The lower housing of a 7.8 kg robotic mower carries all its units and keeps rain and mud out; 30,000 are needed a year. Measured from the lawn under the rear axle's middle (x sideways, y rearward, z up, in mm), it takes drive units on 46 spigots at x ±116, z 98; a cutting unit on the axis y −171, with a 114 opening and eight screws on radius 66 at z 105.2; caster bushes of 10 at x ±49.5, y −315, between z 86 and 119; charging contacts at x ±24, y −347.5, z 104; circuit boards; a lid at z 134 on a 4 × 4 foam seal; and a 100 × 52 × 37.5 battery, changed from below. The cutting unit's guard, radius 97, rises to z 84 outside; hands and feet must be kept away from it, and the owner carries the mower by this part's tail, pulling up to 150 N. An outer shell, sprung on four posts on the lid, covers the mower; beside the guard its skirt ends at z 42.

One moulding has to hold every unit in line and stay tight. I choose glass-filled PP: stiff, cheap and untroubled by water, with walls of 3.5 mm.

The floor has two levels. In front its underside lies at z 88, 4 mm above the raised guard; behind it drops to z 60, which makes room for the drives and a battery bay open downward. A collar round the 114 mm opening and eight bosses carry the cutting unit. Each caster gets a tower with eight gussets, because its side loads arrive far below.

The seal's groove, 5.5 wide and 2.7 deep, runs outside the wall and squeezes the foam by a third. Walls beside the guard reach down to z 43, and one behind it to z 35. At the tail a lip between two cheeks leaves about 23 mm for the fingers. The core forms the inside; slides form the two drive pads and the nose with its contact hoods.

CAD program (build123d, mm):

```python
"""Tub."""

import math
from build123d import *

wall = 3
shell_wall = tub_wall = 3.5
thin_wall = 2.5
rib = 1.8
corner_r = 1.5  # in the corners where walls meet
lean = math.tan(math.radians(1.5))
fine_lean = math.tan(math.radians(0.7))
fit_lean = 0.01  # on the guard walls, the grip's cheeks and the holes for the cutting unit's screws
boss_d = 7
pilot_d = 2.7
small_boss_d = 6
small_pilot_d = 2.3
pilot_depth = 11.5
small_pilot_depth = 9
press_fit = 0.06
sealed_hole_d = 4.3
limiter_d = 6
limiter_hole_d = limiter_d - press_fit
peg_d, peg_hole_d = 2.4, 2.6  # pegs that keep a screwed strip from turning
tub_plan, tub_r, floor_r = [(66, -348), (104, -310), (104, 100)], 14, 5
rim_z, front_floor_z, rear_floor_z, floor_step = 134, 88, 60, (-52, -40)
flange_w = 7.5
groove_w = 5.5
groove_depth = 2.7
lid_screws = [(56, -357), (102, -327), (114.5, -245), (114.5, -150), (114.5, -54), (114.5, 54), (48, 110.5)]
bay_x, bay_y, bay_roof = 60, (26, 81), 99.5
hatch_screw_out = 9
bay_size = (2 * bay_x, bay_y[1] - bay_y[0])
bay_middle = sum(bay_y) / 2
bay_r = 3
battery_size = (100, 52, 37.5)
battery_x = -9.2
battery_play, bay_rib_x, bay_rib_h = 0.15, 30, 24
lead_hole, lead_hole_size = (51, 63), (12, 16)  # passes the plug of the battery's lead
contact_x, contact_y, contact_z, contact_seat = 24, -347.5, 104, -343
contact_holes = [(0, sealed_hole_d), (7.5, peg_hole_d)]
contact_rest = 8
contact_groove = (10, 1.15)
contact_t = 0.4
contact_w = 12
contact_foot = 8
hood_sections = [(-345, 16.7, 38.8), (-368.5, 17, 38.5), (-377.5, 23, 26.5)]  # y, inner and outer edge, from root to mouth
hood_slot = contact_w + 1.4
trough_half, trough_y = [(33, 79), (47, 93)], -363
guard_x, guard_y, guard_z, rear_guard_z, guard_boss_d = 100.7, (-246, -33), 43, 35, 5.5
grip_x, grip_y, grip_z, cheek_t = 58, (117, 125), (66, 88), 4.2
cable_forks = [(88, -250), (88, -100)]
axle_z = 98
pad_x = 116
pad_bore = 46
pad_d = 54
mount_screws = (30, 15)
caster_x = 49.5
caster_y = -315
tower_z = (86, 119)
bush_size = (10, 8, 15, 1)
tower_d = 16
boot_z = (112, 139)
gussets, gusset_r = 8, 17
plinth_d, plinth_core_d, plinth_z = 8, 5, 111  # the lift boards' feet and their cores step down
cutter_y = -171
collar_r, collar_z, guide_screw_r, guide_screw_count = 57, 103.7, 66, 8
bead_gap = 1.5
guide_z = collar_z + bead_gap
main_at = (0, -9, 126)
main_holes = [(x, y) for x in (-52, 0, 52) for y in (-49, 49)]
front_at = (0, -333.8, 112)
front_holes = [(-56, 0), (56, 0)]
hall_holes = [(-13.5, 0), (13.5, 0)]
lift_board_z = boot_z[1] + 1


def both(spots):
    """Places on the left, and their mirror images on the right."""
    return [(side * spot[0], *spot[1:]) for spot in spots for side in (1, -1)]


def polar(r, angle, y=0):
    return r * math.cos(math.radians(angle)), y + r * math.sin(math.radians(angle))


def flat(points, plane=Plane.XY, radii=None):
    """A polygon on a plane; its corners are rounded by the radii, or by a point's third number."""
    face = Face(Wire.make_polygon([point[:2] for point in points]))
    if face.normal_at().Z < 0:
        face = -face
    for point, r in zip(points, radii or [sum(point[2:]) for point in points]):
        if r:
            face = face.fillet_2d(r, [min(face.vertices(), key=lambda v: (Vector(v) - Vector(*point[:2])).length)])
    return plane * face


def profile(points, angle=0):
    """Half a section through the z axis: radius, height."""
    return Rot(Z=angle) * flat(points, Plane.XZ)


def shrunk(points, inset):
    """The corners of a polygon whose sides are all moved in by inset."""
    corners, moved = [Vector(*p) for p in points], []
    way = math.copysign(1, sum(a.cross(b).Z for a, b in zip(corners, corners[1:] + corners)))
    for before, here, after in zip(corners[-1:] + corners, corners, corners[1:] + corners):
        a, b = (Vector(-d.Y, d.X).normalized() for d in (here - before, after - here))
        moved.append(tuple(here + (a + b) * (way * inset / (1 + a.dot(b))))[:2])
    return moved


def plan(half, z, inset=0.0, r=0):
    """The outline through the left half's corners and their mirror images, moved in by inset."""
    left = list(zip(half, r if isinstance(r, tuple) else [r] * len(half)))
    corners, radii = map(list, zip(*left, *(((-x, y), k) for (x, y), k in left[::-1] if x)))
    return flat(shrunk(corners, inset), z if isinstance(z, Plane) else Plane.XY.offset(z), [max(k - inset, 0.8) if k else 0 for k in radii])


def oblong(size, y=0):
    return [(size[0] / 2, y - size[1] / 2), (size[0] / 2, y + size[1] / 2)]


def ruled(sections):
    """A solid ruled through the sections, its flat sides true planes."""
    def straight(face):
        return all(edge.length - (edge @ 0 - edge @ 1).length < 1e-6 for edge in face.edges())

    faces = Solid.make_loft([section.outer_wire() for section in sections], ruled=True).faces()
    return Solid(Shell([Face(Wire.make_polygon([edge @ 0 for edge in face.outer_wire().order_edges()])) if face.is_planar and straight(face) else face
                        for face in faces]))


def tapered(half, root, tip, inset=0.0, r=0, slope=lean):
    """A plan carried from its root to its tip, narrowing by the slope."""
    return ruled([plan(half, z, inset + slope * abs(z - root), r) for z in (root, tip)])


def eased(solid, r, end=-1):
    """The solid with the edges of its top face rounded, or with end=0 those of its foot."""
    return solid.fillet(r, solid.faces().sort_by(Axis.Z)[end].edges())


def level(solid, z):
    """The solid's largest level face at that height."""
    return max(solid.faces().filter_by(Plane.XY).filter_by_position(Axis.Z, z - 0.01, z + 0.01), key=lambda face: face.area)


def post(x, y, d, root, tip, slope=fine_lean):
    """An upright round from root to tip; d is its size at the tip."""
    plane, height = Plane((x, y, root), z_dir=(0, 0, tip - root)), abs(tip - root)
    return Solid.make_cone(d / 2 + slope * height, d / 2, height, plane) if slope else Solid.make_cylinder(d / 2, height, plane)


def bore(x, y, d, start, end):
    return post(x, y, d, start, end, 0)


def seat(x, y, d, mouth, floor, slope=0.0):
    """A bore for something that is pushed in, with a lead-in at its mouth."""
    way, r, wide = math.copysign(1, floor - mouth), d / 2, d / 2 + slope * abs(floor - mouth)
    return Pos(x, y) * Solid.revolve(profile([(0, mouth - way), (wide + 1.5, mouth - way), (wide, mouth + way / 2), (r, floor), (0, floor)]), 360, Axis.Z)


def web(a, b, root, tip, t=rib, slope=fine_lean):
    """A drafted rib between two places."""
    along = Vector(*b) - Vector(*a)
    place = Pos(*(Vector(*a) + along / 2)) * Rot(Z=math.degrees(math.atan2(along.Y, along.X)))
    return place * tapered(oblong((along.length, t)), root, tip, slope=slope)


def across(points, x0=-240, x1=240, radii=None):
    """A side view (y, z) carried across the mower."""
    return Solid.extrude(flat(points, Plane.YZ.offset(x0), radii), (x1 - x0, 0, 0))


def under(edge, rise=0.0):
    """All that lies below a line in the side view."""
    return across([(edge[0][0], 0), *((y, z + rise) for y, z in edge), (edge[-1][0], 0)])


def battery_bay(depth=0.0):
    return eased(tapered(oblong(bay_size, bay_middle), rear_floor_z - 2, bay_roof + depth, -depth, bay_r, fine_lean), corner_r + depth)


def tub_body(depth=0.0):
    """The tub as a solid; with depth, the room inside it."""
    floor = [(-400, front_floor_z + depth), (floor_step[0] + 0.7 * depth, front_floor_z + depth),
             (floor_step[1] + 0.7 * depth, rear_floor_z + depth), (130, rear_floor_z + depth)]
    body = tapered(tub_plan, rim_z + bool(depth), rear_floor_z - 1, depth, tub_r) - under(floor)
    body = body.fillet(floor_r - depth, body.edges().filter_by_position(Axis.Z, 0, front_floor_z + depth + 1)) - battery_bay(depth)
    return body.fillet(corner_r, level(body, rear_floor_z + depth).inner_wires()[0].edges()) if depth else body


def lift_feet():
    return [(side * caster_x + x, caster_y + y) for side in (1, -1) for x, y in hall_holes]


def board_feet():
    """Where the boards stand in the tub: x, y, the floor's underside there, the board's underside."""
    feet = [(main_at[0] + x, main_at[1] + y, bay_roof if y > 0 else front_floor_z, main_at[2]) for x, y in main_holes]
    feet += [(front_at[0] + x, front_at[1] + y, front_floor_z, front_at[2]) for x, y in front_holes]
    return feet + [(x, y, front_floor_z, lift_board_z) for x, y in lift_feet()]


def guide_screws(y=cutter_y):
    return [polar(guide_screw_r, (k + 0.5) * 360 / guide_screw_count, y) for k in range(guide_screw_count)]


def hatch_screws():
    return both([(bay_x + hatch_screw_out, y) for y in (bay_y[0] + 5, bay_y[1] - 5)]) + [(0, bay_y[0] - hatch_screw_out), (0, bay_y[1] + hatch_screw_out)]


def sideways(side):
    """The frame of a motor pad: z runs out along the axle."""
    return Plane((side * pad_x, 0, axle_z), x_dir=(0, side, 0), z_dir=(side, 0, 0))


def mount_holes():
    return [(a * mount_screws[0], b * mount_screws[1]) for a in (1, -1) for b in (1, -1)]


def nose_plane(y):
    return Plane((0, y, 0), x_dir=(1, 0, 0), z_dir=(0, -1, 0))


def contact_hood():
    """The left contact lies back in this channel, whose lips funnel the dock's tongue in and let it press the blade 1.2 aside, half of what that springs back from."""
    def section(y, inner, outer, height):
        return flat([(x, contact_z + dz * height / 2) for x, dz in ((inner, -1), (outer, -1), (outer, 1), (inner, 1))], nose_plane(y))

    (root_y, _, hood_x), mouth_y = hood_sections[0], hood_sections[-1][0] - 1
    hood = ruled([section(y, inner, outer, hood_slot + 2 * wall - 2 * fine_lean * (root_y - y)) for y, inner, outer in hood_sections])
    return hood - ruled([section(y, 10, hood_x - wall + fine_lean * (contact_y - y), hood_slot + 2 * fine_lean * (contact_y - y)) for y in (contact_y, mouth_y)])


def grip_edge():
    """The upper edge of the carrying grip in the side view, from the tub's flange to its lip."""
    return [(tub_plan[-1][1] + flange_w, rim_z), (grip_y[0] - 1, grip_z[1]), (grip_y[1], grip_z[1])]


def carrying_grip():
    """A lip between two cheeks at the tail: the fingers hook in from below, and the chassis hangs in the hand, not on the shell's posts."""
    (front, back), (low, top), root = grip_y, grip_z, tub_plan[-1][1] - 2
    lip = across([(front, top), (back, top), (back - 0.4, low), (back - wall - 0.2, low), (back - tub_wall - 0.2, top - tub_wall), (front + 0.1, top - tub_wall)],
                 -grip_x, grip_x, [0, 0, 1.2, 1.2, 2])
    side = across([(root, rim_z), *grip_edge(), (back - 0.4, low), (root, low)])
    return [lip] + [web((x, root - 2), (x, back + 2), rim_z + 1, low - 1, cheek_t, fit_lean) & side for x in (grip_x, -grip_x)]


floor_top, seat_z, front_y = front_floor_z + tub_wall, rim_z - groove_depth, tub_plan[0][1]
with BuildPart() as tub:
    add(tub_body())
    # Flange with the gasket's groove, and the bosses of the lid's screws
    add(ruled([plan(tub_plan, z, inset, tub_r) for z, inset in ((seat_z - wall - 0.8, 1), (seat_z - wall, 0.2 - flange_w), (rim_z, -flange_w))]))
    add([post(x, y, boss_d, rim_z, rim_z - 13, lean) for x, y in both(lid_screws)])
    add(carrying_grip())
    fillet(tub.edges(Select.NEW).filter_by(lambda edge: edge.length > 50), corner_r)
    add(tapered(tub_plan, rim_z, seat_z, -groove_w, tub_r) - tapered(tub_plan, seat_z, rim_z, 0, tub_r), mode=Mode.SUBTRACT)
    # Motor pads
    add([sideways(side) * post(0, 0, pad_d - 0.4, -16, 0) for side in (1, -1)])
    fillet(tub.edges(Select.NEW), corner_r)
    add([sideways(side) * post(x, y, boss_d, -16, 0) for side in (1, -1) for x, y in mount_holes()])
    # Hoods of the charging contacts, the posts that their blades rest on, and the trough that guides the dock's tongue
    hood = contact_hood()
    add([hood, hood.mirror(Plane.YZ)])
    add([nose_plane(contact_y) * post(x, contact_z, peg_d, 0, 1.5) for x, _ in both([(contact_x + contact_holes[1][0], 0)])])
    rest_x = contact_x - contact_foot - contact_t / 2 - 1.2
    add([nose_plane(contact_y) * Pos(x) * tapered(oblong((2.5, 8), contact_z), -4, contact_rest, slope=0.004) for x in (rest_x, -rest_x)])
    add(ruled([plan(trough_half, nose_plane(y), inset, 1.5) for y, inset in ((front_y + 4.5, 0), (trough_y, 0.4))]))
    hollow = [trough_half[0], (trough_half[1][0] + 4, trough_half[1][1] + 4)]
    add(ruled([plan(hollow, nose_plane(y), inset, 1.5) for y, inset in ((front_y + 1.2, thin_wall + 0.3), (trough_y - 1, thin_wall))]), mode=Mode.SUBTRACT)
    # Walls that keep hands and feet from the cutting head: at its sides down to the shell's skirt, and across the tunnel under the tail
    add([web((x, guard_y[0]), (x, guard_y[1] + 3), front_floor_z + wall, guard_z, wall + 0.2, fit_lean) for x in (guard_x, -guard_x)])
    middle, whole = (web((-x, guard_y[1]), (x, guard_y[1]), rear_floor_z + tub_wall + 2, rear_guard_z, wall + 0.2, fit_lean) for x in (guard_x - floor_r, guard_x))
    add(middle)
    fillet(tub.edges(Select.NEW).filter_by(lambda edge: edge.length > guard_x), corner_r)
    add([whole, post(0, guard_y[1], guard_boss_d, rear_floor_z + 1, rear_guard_z)])
    add(tub_body(tub_wall), mode=Mode.SUBTRACT)
    add([Pos(x) * tapered([(6, front_y + 2.5), (6, contact_seat + fine_lean * (contact_z - floor_top + 1))], floor_top - 1, contact_z + 6, slope=fine_lean)
         for x in (contact_x, -contact_x)])
    # Collar of the height unit, caster towers with their gussets, feet of the boards, bosses of the hatch
    add(post(0, cutter_y, 2 * (collar_r + wall), floor_top - 1, collar_z))
    fillet(tub.edges(Select.NEW), corner_r)
    add([post(x, y, boss_d, floor_top, guide_z) for x, y in guide_screws()])
    for x, y in both([(caster_x, caster_y)]):
        add([post(x, y, tower_d, floor_top - 1, end) for end in tower_z])
        cone = post(0, 0, tower_d, floor_top - 1, boot_z[0] - 0.5, 2)
        add([Pos(x, y) * (web(polar(6, a), polar(gusset_r, a), floor_top - 1, boot_z[0], 2.4) & cone)
             for a in (k * 360 / gussets for k in range(gussets))])
    add([post(x, y, plinth_d, floor_top - 1, plinth_z) for x, y in lift_feet()])
    add([post(x, y, small_boss_d, z + 1, top) for x, y, z, top in board_feet()])
    add([post(x, y, boss_d, rear_floor_z + 1, rear_floor_z + 12) for x, y in hatch_screws()])
    # Floor ribs and cable forks
    add([web(polar(collar_r + 1.5, a, cutter_y), polar(r, a, cutter_y), floor_top - 0.5, floor_top + 7)
         for a, r in ((0, 101), (180, 101), (90, 108), (270, 174), (240, 120), (300, 120), (65, 118), (115, 118))])
    add([web((-100.5, y), (100.5, y), floor_top - 0.5, floor_top + 7) for y in (-275, -68)])
    add([web((x + dx, y - 4), (x + dx, y + 4), floor_top - 0.5, floor_top + 24, 2.4) for x, y in both(cable_forks) for dx in (-6.5, 6.5)])
    add(Pos(battery_x + battery_size[0] / 2 + 1.3) * tapered(oblong((2, 30), bay_middle), bay_roof + 1, bay_roof - 8, slope=fine_lean))  # ends the battery's place
    add([web(*((battery_x + x, bay_middle + way * (battery_size[1] / 2 + gap)) for gap in (battery_play, wall)), bay_roof + 1, bay_roof - bay_rib_h)
         for x in (bay_rib_x, -bay_rib_x) for way in (1, -1)])  # and these centre it
    # Openings and holes
    add(post(0, cutter_y, 2 * collar_r, front_floor_z - 1, collar_z + 1), mode=Mode.SUBTRACT)
    holes = [seat(x, y, bush_size[0] - press_fit, end, end + way * (bush_size[1] + 0.5)) + post(x, y, bush_size[0] - 0.5, end, sum(tower_z) / 2)
             for x, y in both([(caster_x, caster_y)]) for end, way in zip(tower_z, (1, -1))]
    holes += [bore(x, y, pilot_d, rim_z, rim_z - pilot_depth) for x, y in both(lid_screws)]
    holes += [post(x, y, pilot_d - 0.2, guide_z, floor_top - 0.5, fit_lean) for x, y in guide_screws()]
    holes += [bore(x, y, pilot_d, rear_floor_z, rear_floor_z + 10.5) for x, y in hatch_screws()]
    holes += [bore(x, y, small_pilot_d, top, top - small_pilot_depth) for x, y, z, top in board_feet()]
    holes += [post(x, y, 3.2, z, top - small_pilot_depth - 2.5, fine_lean) for x, y, z, top in board_feet()]
    holes += [post(x, y, plinth_core_d, front_floor_z, plinth_z - thin_wall) for x, y in lift_feet()]
    holes += [Pos(*lead_hole) * tapered(oblong(lead_hole_size), bay_roof + tub_wall + 1, bay_roof - 1, r=3)]
    holes += [nose_plane(contact_y) * bore(x, contact_z, d, 1, -depth) for x in (contact_x, -contact_x) for d, depth in ((limiter_hole_d, 10), contact_groove)]
    for side in (1, -1):
        holes += [sideways(side) * post(0, 0, pad_bore - 0.5, 0, -20)] + [sideways(side) * bore(x, y, pilot_d, 0, -pilot_depth) for x, y in mount_holes()]
    add(holes, mode=Mode.SUBTRACT)

result = tub.part
```
